Job: carry one motor and rotor of a folding drone; 300,000 a year. Origin on the rotor axis in the arm's top face, x outward, y rearward, z up.

- Hinge at (−66, −1): post 5.8 mm, O-ring 6 x 1 on a floor at z −9.8, keepers above at z −1.2. Travel 110.5° rearward.
- A sprung nose of 0.5 mm radius clicks in at 195° (open) and 84.5° (folded) around the hinge, its centre 4.7 mm out when seated.
- Open stop: a face at y −5.7, x −63 to −60.
- Motor 8 x 16 mm along x, front face at x −10.5, axis z −5.75. Two 0.8 mm leads leave rearward near the hinge.
- Upper bush 3 x 2.5 mm, flange face z 0.4; crown wheel below, radius 8.1 mm.
- A cover closes the underside at z −11.5; its two ears rise to z −9 at x −10, and its lug to z −7.2 from x 5 outward; 1.4 mm screws at (−40, 0), (−10, ±6.6), (8.9, ±4.5).
- Blades pass above z 2.5; a folded hub passes below z −12.

Loads: 0.42 N lift; 10 N sideways at the rotor.

With motor and gears going in from below, the arm becomes an upside-down channel ending in a round pod: one ABS moulding with 1 mm walls. It is 11 mm wide and 11.5 mm deep, which just houses the 8 mm motor.

The 10 N push bends it most near the hinge, where the arm is only 9 mm wide and 8.3 mm deep. Side walls of 2 mm there keep the stress at about 590 N mm / 75 mm³ = 8 MPa, even at the lead hole.

The ring is 9.6 mm across with a 6 mm bore and has two V notches for the nose. A closed eye of 3.8 x 2.1 mm leads the wires out; it needs the tool's only slide. A fork inside grips them first.

Two saddle ribs hold the motor from above, two more fix it lengthwise, and six 2.6 mm holes let air in. The pod's raised cap carries the bush in a six-sided seat, whose flats crush to fit. It tops out at 1.7 mm, under the blades.

CAD program (build123d, mm):

```python
"""Front arm left."""

import functools
import math
from build123d import *

WALL = 1.0
DRAFT = 0.7
PLAY = 0.1  # a side, between mouldings that nest
SWEEP = 30  # of each open arm, from square
ARMS = {  # in the arm's frame: origin on the rotor axis in the arm's top face, x outward, y rearward
    "front": dict(top=41.5, way=-1, hinge=(-66, -1), fold=110.5, eye=-5.4, root=(-9.5, -1.2), ramp=(-52, -57), step=(-55.5, -50.5), cover_end=-50,
                  plan=[(-66, -5.5), (-5, -5.5), (-5, 5.5), (-50.5, 5.5), (-52.5, 3.5), (-66, 3.5)]),
    "rear": dict(top=20, way=1, hinge=(-70, -2), fold=-113, eye=-4.8, root=(-8.5, -1.6), ramp=(-45.5, -49.5), step=(-50, -55), cover_end=-60,
                 plan=[(-70, -6.3), (-67.2, -6.6), (-64.6, -5.5), (-5, -5.5), (-5, 5.5), (-67.5, 5.5), (-67.5, 1.5), (-70, 1.5)]),
}
ARM_W, ARM_H, FLARE_R = 11, 11.5, 6
ROOT_WALL, ROOT_END = 2, {"front": -50.3, "rear": -45.3}  # the side walls are thicker where the arm is lower
STRUTS, STRUT_T = {"front": [(-63.2, -2.4), (-59.5, -4.3)], "rear": [(-67.5, 1.1), (-60.4, 1.1)]}, 1.7  # from the root ring into the channel
POD_D = 20
POD_TOP_D = 19.2
POD_TOP = 0.5
COLLAR = [(-9.3, -6.7), (-5, -7.6), (-5, 7.6), (-9.3, 6.7)]
VENT_D, VENT_FIRST, VENT_PITCH, VENT_ROWS = 2.6, 12.5, 4.9, 4.4
VENTS = [(-VENT_FIRST - k * VENT_PITCH, s * VENT_ROWS / 2) for k in range(3) for s in (1, -1)]
EARS, EAR_D, EAR_TOP, EAR_BOSS_TOP, BOSS_ROUND = [(-10, 6.6), (-10, -6.6)], 4, -9, -3.6, 1
LUG_SCREWS = [(8.9, 4.5), (8.9, -4.5)]
LUG_FROM = 5
LUG_TOP = -7.2
LUG_BOSS_TOP = -2.2
LUG_SEAT = -10.3
COVER_SCREW = (-40, 0)
COVER_BOSS_TOP = -8.6
CAP_D, CAP_TOP, CAP_SEAM, CAP_WELL_D, WELL_FLOOR = 15.6, 1.7, 0.3, 7, 0
RING_D = 9.6
RING_BORE = 6
NOSE_R = 0.5
NOSE_ANGLE = 15
DETENT_LIFT = 0.6
O_RING_SEAT = 0.6
LEAD_EYE, LEAD_EYE_AT = (3.8, 2.1), 6.9  # the leads leave the arm through a closed eye, so far from the hinge; on the rear arms it stays in view
LEAD_D, LEAD_GRIP, LEAD_Z = 0.8, -31.5, -6.6
FORK_L, FORK_PITCH, FORK_PINCH, FORK_DEPTH, FORK_SEAT = 4.8, 1.8, 0.25, 2, 1  # each motor lead is wedged in a slot, on both sides of its hinge
MOTOR_D = 8
MOTOR_L = 16
MOTOR_NOSE = 3
MOTOR_FACE, MOTOR_Z = -10.5, -ARM_H / 2
SADDLES = (-14.95, -24.8)
END_FLOAT = 0.15
BUSH_D = 3
BUSH_L = 2.5
BUSH_FLANGE = 0.4
UPPER_BUSH = WELL_FLOOR + BUSH_FLANGE
COLLAR_TOP = UPPER_BUSH - BUSH_L - END_FLOAT
CRUSH = 0.08  # a bush flattens the six sides of its seat by so much across
SMALL = dict(d=1.4, pilot=1.1, clear=1.6, recess=2.9, boss=3)
SCREW_L = 6


def oblong(at, length, width, angle=0):
    """The corners of a rectangle, anticlockwise."""
    corners = [Vector(a * length / 2, b * width / 2).rotate(Axis.Z, angle) for a, b in ((1, -1), (1, 1), (-1, 1), (-1, -1))]
    return [(at[0] + c.X, at[1] + c.Y) for c in corners]


def plan(points, z, inset=0, radius=0, bow=0):
    """A level outline, moved in by inset, with rounded corners; bow arches its closing side."""
    p = [Vector(*q) for q in points]
    if sum(a.cross(b).Z for a, b in zip(p, p[1:] + p[:1])) < 0:
        p.reverse()
    inward = [(b - a).normalized().rotate(Axis.Z, 90) for a, b in zip(p, p[1:] + p[:1])]
    p = [q + (m + n) * (inset / (1 + m.dot(n))) for q, m, n in zip(p, inward[-1:] + inward, inward)]
    with BuildSketch(Plane.XY.offset(z)) as outline:
        with BuildLine():
            Polyline(p, close=not bow)
            if bow:
                ThreePointArc(p[-1], (p[-1] + p[0]) / 2 - inward[-1] * bow, p[0])
        make_face()
        if radius:
            bends = [(q, m.get_angle(n)) for q, m, n in zip(p, inward[-1:] + inward, inward)]
            for corner, angle in bends:  # a slight bend becomes a long sweep
                fillet(outline.vertices().sort_by_distance(corner)[0], radius if angle > 9 else 12 * radius)
    return outline.sketch


def profile(points, plane, at):
    """A straight-sided outline on Plane.XZ or Plane.YZ, moved along its normal."""
    with BuildSketch(plane.offset(at)) as outline:
        with BuildLine():
            Polyline(points, close=True)
        make_face()
    return outline.sketch


def pad(points, z0, z1, inset=0, radius=0, bow=0, taper=DRAFT, mode=Mode.ADD):
    """An outline at z0, drawn out to z1 and narrowing by the taper."""
    with BuildPart() as solid:
        extrude(plan(points, z0, inset, radius, bow), amount=z1 - z0, dir=(0, 0, 1))
        if taper:
            draft([f for f in solid.faces() if abs(f.normal_at().Z) < 0.5], Plane((0, 0, z0), z_dir=(0, 0, z1 - z0)), taper)
    add(solid.part, mode=mode)


def rib(a, b, z0, z1, thick=WALL, mode=Mode.ADD):
    """A drafted wall from a to b that has its thickness at z1, its free edge."""
    run = Vector(*b) - Vector(*a)
    middle = ((a[0] + b[0]) / 2, (a[1] + b[1]) / 2)
    pad(oblong(middle, run.length, thick, math.degrees(math.atan2(run.Y, run.X))), z1, z0, taper=-DRAFT, mode=mode)


def boss(spots, d, z0, z1, taper=DRAFT, mode=Mode.ADD):
    """Round bosses or cored holes from z0 to z1; d is the diameter at z1, the narrow end."""
    root = d / 2 + abs(z1 - z0) * math.tan(math.radians(taper))
    with Locations([(x, y, (z0 + z1) / 2) for x, y in spots]):
        if not taper:
            return Cylinder(d / 2, abs(z1 - z0), mode=mode)
        return Cone(*((root, d / 2) if z1 > z0 else (d / 2, root)), abs(z1 - z0), mode=mode)


def bore(spots, d, z0, z1, taper=0):
    return boss(spots, d, z0, z1, taper, Mode.SUBTRACT)


def lead_in(spots, d, z, way, size=0.3):
    """A chamfer in the mouth of a hole at z that runs up (way 1) or down (-1)."""
    return boss(spots, d, z, z + way * size, 45, Mode.SUBTRACT)


def block(x, y, z, mode=Mode.ADD):
    """A plain box between two values of each coordinate."""
    with Locations((sum(x) / 2, sum(y) / 2, sum(z) / 2)):
        return Box(abs(x[1] - x[0]), abs(y[1] - y[0]), abs(z[1] - z[0]), mode=mode)


def turned(points, axis=Axis.Z, mode=Mode.ADD):
    return revolve(profile(points, Plane.XZ, 0), axis, mode=mode)


def bush_seat(z0, z1):
    with BuildSketch(Plane.XY.offset(z0)) as seat:
        RegularPolygon((BUSH_D - CRUSH) / 2, 6, major_radius=False)
    extrude(seat.sketch, amount=z1 - z0, mode=Mode.SUBTRACT)
    lead_in([(0, 0)], BUSH_D - CRUSH, z0, math.copysign(1, z1 - z0))


def lead_fork(at, angle, root, way, length=FORK_L, d=LEAD_D, leads=2):
    """A rib that runs up (way 1) or down from root, with tapered slots in which the leads lie at that point."""
    along, edge = Vector(1, 0).rotate(Axis.Z, angle), at[2] + way * FORK_SEAT
    beside = lambda distance: tuple(Vector(*at) + along * distance)[:2]
    rib(beside(-length / 2), beside(length / 2), root, edge)
    for k in range(leads):
        pad(oblong(beside((k - (leads - 1) / 2) * FORK_PITCH), d - FORK_PINCH, 2 * WALL, angle), edge - way * FORK_DEPTH, edge, taper=-6, mode=Mode.SUBTRACT)


def detent_angle(end):
    """Where the nose of the left detent lies, seen from its hinge: an angle in the drone's axes, from which the open arm is turned by its sweep."""
    return 180 + ARMS[end]["way"] * NOSE_ANGLE


NOSE_AT = RING_D / 2 - DETENT_LIFT + NOSE_R


def pilot(spots, screw, mouth, end):
    bore(spots, screw["pilot"] - 0.05, mouth, end, 0.6)
    lead_in(spots, screw["pilot"], mouth, math.copysign(1, end - mouth), 0.2)


def under_arm(end, lift=0.0):
    """All below the arm's lower edge, which ramps up to the thin root."""
    (a, b), low = ARMS[end]["ramp"], ARMS[end]["root"][0]
    return profile([(-110, low + lift), (b + lift / 3, low + lift), (a + lift / 3, lift - ARM_H), (50, lift - ARM_H), (50, -70), (-110, -70)], Plane.XZ, 0)


def over_root(end, drop=0.0):
    """All above the root's top, inboard of the slanted step."""
    (a, b), high = ARMS[end]["step"], ARMS[end]["root"][1]
    line = lambda shift: [(a - (b - a) / 2 + shift, -ARM_W), (b + (b - a) / 2 + shift, ARM_W), (-90, ARM_W), (-90, -ARM_W)]
    with BuildPart() as air:
        loft([plan(line(drop + high), high - drop), plan(line(drop + 2), 2 - drop)], ruled=True)
    return air.part


def pod_bore(z, wall=WALL):
    """The pod's inner radius at that height."""
    return (POD_D + (POD_TOP_D - POD_D) * (z + ARM_H) / (POD_TOP + ARM_H)) / 2 - wall


def arm_room(end, wall):
    """The channel in the arm, and the room in its pod and under the pod's cap."""
    hinge, ceiling, tower = ARMS[end]["hinge"], POD_TOP - CAP_SEAM - wall, BUSH_D / 2 + wall + 0.1
    cap, well, foot = CAP_D / 2 - wall, CAP_WELL_D / 2 + wall, COLLAR_TOP + END_FLOAT + PLAY + WALL - wall
    with BuildPart() as room:
        pad(ARMS[end]["plan"], -ARM_H - 1, -wall, wall - 0.08)
        pad(oblong((ROOT_END[end] - 20, 0), 40, 30), 0, -ARM_H - 2, mode=Mode.SUBTRACT)
        pad(ARMS[end]["plan"], -ARM_H - 1, -wall, wall + ROOT_WALL - WALL - 0.08)
        add(over_root(end, wall), mode=Mode.SUBTRACT)
        bore([hinge], RING_D + 2 * (wall - WALL) - 0.4, 0, -ARM_H - 2, DRAFT)
        block((-90, hinge[0] + 3.7), (-12, 12), (-20, 2), Mode.SUBTRACT)
        turned([(0, -ARM_H - 1), (pod_bore(-ARM_H - 1, wall), -ARM_H - 1), (pod_bore(ceiling, wall), ceiling), (cap + 0.1, ceiling), (cap - 0.1, CAP_TOP - wall), (well + 0.1, CAP_TOP - wall),
                (well - 0.1, WELL_FLOOR - wall), (tower + 0.1, WELL_FLOOR - wall), (tower, foot), (0, foot)])
        bore(LUG_SCREWS, SMALL["boss"] + 2 * (wall - WALL), POD_TOP, LUG_TOP, DRAFT)
    return room.part


def detent_notches(end):
    """The ring's two V notches: open and folded."""
    arm, apex = ARMS[end], NOSE_AT - NOSE_R * math.sqrt(2)
    for fold in (0, arm["fold"]):
        turn = detent_angle(end) - arm["way"] * SWEEP - fold
        middle = Vector(*arm["hinge"]) + Vector(apex + math.sqrt(2), 0).rotate(Axis.Z, turn)
        pad(oblong(tuple(middle)[:2], 2, 2, turn + 45), arm["root"][0] + O_RING_SEAT, 0, radius=0.3)


def lead_eye(end, reach=ARM_W, mode=Mode.SUBTRACT):
    arm = ARMS[end]
    with BuildSketch(Plane.XZ.offset(arm["way"] * 1.1 - arm["hinge"][1])) as eye:
        with Locations((arm["hinge"][0] + LEAD_EYE_AT, arm["eye"])):
            SlotOverall(*LEAD_EYE)
    extrude(eye.sketch, amount=arm["way"] * reach, taper=-DRAFT, mode=mode)


def arm_notches(end):
    """Cut up from the arm's lower edge: for the cover's ears and lug, the O-ring and the detent."""
    arm = ARMS[end]
    with BuildPart() as notches:
        pad(oblong((EARS[0][0], 0), EAR_D + 2 * PLAY, 2 * EARS[0][1] + EAR_D + 2), -ARM_H - 1, EAR_TOP, radius=1, taper=0)
        pad(oblong((LUG_FROM - PLAY + 5, 0), 10, 24), LUG_TOP, -ARM_H - 1, taper=-DRAFT)
        boss([arm["hinge"]], RING_D + 0.1, -ARM_H - 1, arm["root"][0] + O_RING_SEAT, 5)
        detent_notches(end)
    return notches.part


@functools.cache
def make_arm(end):
    size = ARMS[end]
    (low, high), hinge, inner = size["root"], size["hinge"], ARM_W / 2 - WALL / 2
    cap, well = CAP_D / 2, CAP_WELL_D / 2
    with BuildPart() as domes:
        for spots, z0, z1 in ((EARS, EAR_TOP, EAR_BOSS_TOP), (LUG_SCREWS, LUG_TOP, LUG_BOSS_TOP)):
            boss(spots, SMALL["boss"], z0, z1, 1.5)
            fillet(domes.edges().filter_by_position(Axis.Z, z1 - 0.01, z1 + 0.01), BOSS_ROUND)
    with BuildPart() as pod:
        turned([(0, -ARM_H), (POD_D / 2, -ARM_H), (POD_TOP_D / 2, POD_TOP), (0, POD_TOP)])
        fillet(pod.edges().sort_by(Axis.Z)[-1], 0.4)
        turned([(well + 0.1, CAP_TOP), (well, WELL_FLOOR), (cap + 0.05, WELL_FLOOR), (cap, CAP_TOP)])
        fillet(pod.faces().sort_by(Axis.Z)[-1].edges(), 0.45)
    with BuildPart() as arm:
        pad(size["plan"], -ARM_H, 0, -0.08)
        chamfer([e for e in arm.faces().sort_by(Axis.Z)[-1].edges() if e.length > 30], 0.25)
        add(over_root(end), mode=Mode.SUBTRACT)
        if end == "rear":
            fillet(arm.edges().sort_by_distance((*size["plan"][2], MOTOR_Z))[0], FLARE_R)
        boss([hinge], RING_D, high, low + O_RING_SEAT, -DRAFT)
        add([pod.part, domes.part])
        pad(COLLAR, -ARM_H, POD_TOP - 0.05, radius=0.5)
        add(arm_room(end, WALL), mode=Mode.SUBTRACT)
        rib(*STRUTS[end], high - WALL / 2, low, STRUT_T)
        extrude(under_arm(end), amount=20, both=True, mode=Mode.SUBTRACT)
        add(arm_notches(end), mode=Mode.SUBTRACT)
        for x in SADDLES:
            rib((x, -inner), (x, inner), -WALL / 2, MOTOR_Z)
        with BuildSketch(Plane.YZ.offset(MOTOR_FACE)):
            with Locations((0, MOTOR_Z)):
                Circle(MOTOR_D / 2)
        extrude(amount=-MOTOR_L, mode=Mode.SUBTRACT)
        for x in (MOTOR_FACE + 0.55, MOTOR_FACE - MOTOR_L - 0.55):  # the can lies between these
            rib((x, -inner), (x, inner), -WALL / 2, MOTOR_Z + MOTOR_NOSE / 2 + 0.9)
        lead_fork((LEAD_GRIP, 0, LEAD_Z), 90, -WALL / 2, -1, 2 * inner)
        boss([COVER_SCREW], SMALL["boss"], -WALL / 2, COVER_BOSS_TOP)
        pilot([COVER_SCREW], SMALL, COVER_BOSS_TOP, -WALL)
        pilot(EARS, SMALL, EAR_TOP, -ARM_H + SCREW_L + 0.7)
        pilot(LUG_SCREWS, SMALL, LUG_TOP, LUG_SEAT + SCREW_L + 0.7)
        bore(VENTS, VENT_D, -WALL, 0)
        turned([(0, WELL_FLOOR), (well, WELL_FLOOR), (well + 0.1, CAP_TOP), (0, CAP_TOP)], mode=Mode.SUBTRACT)
        turned([(cap + 0.05, POD_TOP), (cap + 0.06, POD_TOP - CAP_SEAM), (cap + CAP_SEAM, POD_TOP - CAP_SEAM), (cap + CAP_SEAM + 0.1, POD_TOP)], mode=Mode.SUBTRACT)
        bush_seat(WELL_FLOOR, COLLAR_TOP)
        lead_eye(end)
        bore([hinge], RING_BORE, low, high, DRAFT)
        lead_in([hinge], RING_BORE + 0.15, low + O_RING_SEAT, 1)
    return arm.part


make_front_arm_left = lambda: make_arm("front")

result = make_front_arm_left()
```
